Between a telescope mount's upper drive and its saddle sits this disc, 300 a year, which turns with the drive's output and closes the drum round it. With the output's end face as zero, the output is a ring 46 mm across with six M5 threads on a 27 mm circle; the drum's sleeve ends level with it, 90 mm outside, with a 68 mm register and four M3 screws on a 75 mm circle; and the saddle lies flat on the disc, at most 12 mm up, with a 6 mm dowel hole at its centre and four M6 screws at ±19 by ±12 mm that reach 8.5 mm in. A fixed oil seal, 2.5 mm below the output's face, needs 1 mm of clearance, and the joint carries 30 N·m of torque and 14 N·m of bending outdoors.

The saddle needs a flat seat, so the six M5 screws into the output are sunk in counterbores 10 mm wide and 5.5 deep. In a 10 mm disc that leaves 4.5 mm under the heads. At about 5.5 kN each they hold 67 N·m by friction, over twice the peak. The 14 N·m of bending adds only about 350 N to the most loaded screw.

The M6 threads go right through, so 8.5 mm of screw finds full thread. They lie between the counterbores with more than 4 mm of metal around. A pressed 6 mm dowel in the centre locates the saddle.

Underneath, a 46 mm recess centres the disc on the output, and a 67.9 mm spigot centres the sleeve. Both are 1.4 mm deep, which keeps the disc 1.1 mm off the seal.

6061-T6 is turned with spigot, recess and dowel hole in one chucking, so the saddle's centre stays on the axis.

CAD program (CadQuery, mm):

```python
"""DEC disc. The output's end face lies at z = 37, and z runs up towards the saddle."""

import cadquery as cq

PITCH = {2: 0.4, 3: 0.5, 4: 0.7, 5: 0.8, 6: 1, 8: 1.25, 12: 1.75}
TAP_DRILL = {2: 1.6, 3: 2.5, 4: 3.3, 5: 4.2, 6: 5, 8: 6.8, 12: 10.2}
CLEARANCE = {2: 2.4, 3: 3.4, 4: 4.5, 5: 5.5, 6: 6.6}
COUNTERBORE = {4: 8, 5: 10, 6: 11}
DRUM_PLAY = 0.1
UNDERSIZE = 0.02
EDGE, LEAD_IN = 0.5, 0.3  # chamfers
DOWEL_D = 6
DRUM_D = 90
OUTPUT_Z = 37
FLANGE_T = 10
SLEEVE_CIRCLE = 75
SPIGOT_D = 68
SPIGOT_L = 1.4
SLEEVE_THREAD = 6
DISC_SINK = 5.5
OUTPUT_D = 46
OUTPUT_CIRCLE = 27
SADDLE_SCREWS = (38, 24)
FLANGE_Z = OUTPUT_Z + FLANGE_T


def drum_end(recess_d, recess_z):
    """Section of a disc that closes a drum: a spigot for the sleeve and a recess in it."""
    low = OUTPUT_Z - SPIGOT_L
    recess, spigot, drum = recess_d / 2, (SPIGOT_D - DRUM_PLAY) / 2, DRUM_D / 2
    return (
        cq.Workplane("XZ")
        .polyline([
            (0, recess_z),
            (recess, recess_z),
            (recess, low + LEAD_IN),
            (recess + LEAD_IN, low),
            (spigot - LEAD_IN, low),
            (spigot, low + LEAD_IN),
            (spigot, OUTPUT_Z),
            (drum - LEAD_IN, OUTPUT_Z),
            (drum, OUTPUT_Z + LEAD_IN),
            (drum, FLANGE_Z - EDGE),
            (drum - EDGE, FLANGE_Z),
            (0, FLANGE_Z),
        ])
        .close()
    )


disc = drum_end(OUTPUT_D, OUTPUT_Z).revolve(360, (0, 0), (0, 1))

# Blind threads for the sleeve, with the tap drill's run-on
disc = (
    disc.copyWorkplane(cq.Workplane("XY", origin=(0, 0, OUTPUT_Z)))
    .polarArray(SLEEVE_CIRCLE / 2, 45, 360, 4)
    .circle(3 / 2)
    .cutBlind(SLEEVE_THREAD)
    .polarArray(SLEEVE_CIRCLE / 2, 45, 360, 4)
    .circle(TAP_DRILL[3] / 2)
    .cutBlind(SLEEVE_THREAD + 2 * PITCH[3])
)

# Output screws, saddle holes and the central dowel
disc = (
    disc.copyWorkplane(cq.Workplane("XY", origin=(0, 0, FLANGE_Z)))
    .polarArray(OUTPUT_CIRCLE / 2, 0, 360, 6)
    .cboreHole(CLEARANCE[5], COUNTERBORE[5], DISC_SINK)
    .rarray(*SADDLE_SCREWS, 2, 2)
    .hole(6)
    .pushPoints([(0, 0)])
    .hole(DOWEL_D - UNDERSIZE)
)

result = disc
```
